At a robot's wrist the hand swings 35° each way on a fork. One 3 mm lead to the hand has to cross that axis without being pulled or kinked. The part covers the fork's end and steadies the lead.

Datum: the swing axis where it leaves the fork's flat outer face; y toward the fingers, z outward. The fork's end is round, 26 mm across. Four button heads, 5.7 across and 1.7 high, lie on it at x and y = ±5.7. The lead comes from −y with its centre at x = 0, z = 3.5. The hand clamps it again at y = 16.

The cap must come off by hand for access to the screws, and must go on after the lead is in place. The only load is the lead's own stiffness, at each swing. We need 100 a year.

The lead stays at its length only if it bends across the axis itself. The cap therefore grips it on the forearm's side and leaves it free toward the hand.

It is a round lid, 26 mm across and 6.7 high, printed in PA12 powder. Its inside is 5.2 high, which clears the lead by 0.2 and the screw heads with ease. Double-sided tape under the rim holds it, so it peels off.

A slot 2.8 wide nips the 3 mm lead by 0.2. A small jaw behind the wall lengthens the grip to 4 mm, ending at y = −9. The slot is open toward the fork, so the cap presses down over a lead already laid.

From there to the hand's clamp some 25 mm are free, over which the 35° spread. Toward the hand the wall is cut away 45° to each side, so the swinging lead never meets an edge.

CAD program (FreeCAD, mm):

```python
"""Lead cap. Over the screws on the fork's end and the hand's lead. It grips the lead on the side of -y, and is open toward the hand as far as that swings"""

import FreeCAD as App
import Part
from FreeCAD import Vector

HAND_LEAD_D = 3
Z = Vector(0, 0, 1)
WRIST_FORK_Y = (22, 27)
HAND_LEAD_Y, HAND_LEAD_NIP, LEAD_CAP_JAW = 30.5, 0.2, 9  # how far from the hand's middle the lead crosses the axis, as the fork's faces above; what its two grips take off it; where the cap's grip ends


def block(x, y, z):
    """A box between two values on each axis."""
    return Part.makeBox(x[1] - x[0], y[1] - y[0], z[1] - z[0], Vector(x[0], y[0], z[0]))


def horn_cap_section(room):
    top = room + 1.5
    corners = [(0, top), (13 - 1.6, top), (13, top - 1.6), (13, 0), (11.2, 0), (11.2, room), (0, room), (0, top)]
    return Part.Face(Part.makePolygon([Vector(0, r, z) for r, z in corners]))


room, slit = HAND_LEAD_Y - WRIST_FORK_Y[1] + HAND_LEAD_D / 2 + 0.2, (HAND_LEAD_D - HAND_LEAD_NIP) / 2

cap = horn_cap_section(room).revolve(Vector(0, 0, 0), Z, 360)
cap = cap.fuse(block((-4, 4), (-12, -LEAD_CAP_JAW), (0, room))).removeSplitter()
cap = cap.cut(block((-slit, slit), (-20, 0), (0, room)))

swing = Part.makePolygon([
    Vector(0, -HAND_LEAD_D, 0),
    Vector(20, 20 - HAND_LEAD_D, 0),
    Vector(-20, 20 - HAND_LEAD_D, 0),
    Vector(0, -HAND_LEAD_D, 0),
])
cap = cap.cut(Part.Face(swing).extrude(Z * room)).removeSplitter()

result = cap
Part.show(result)
```
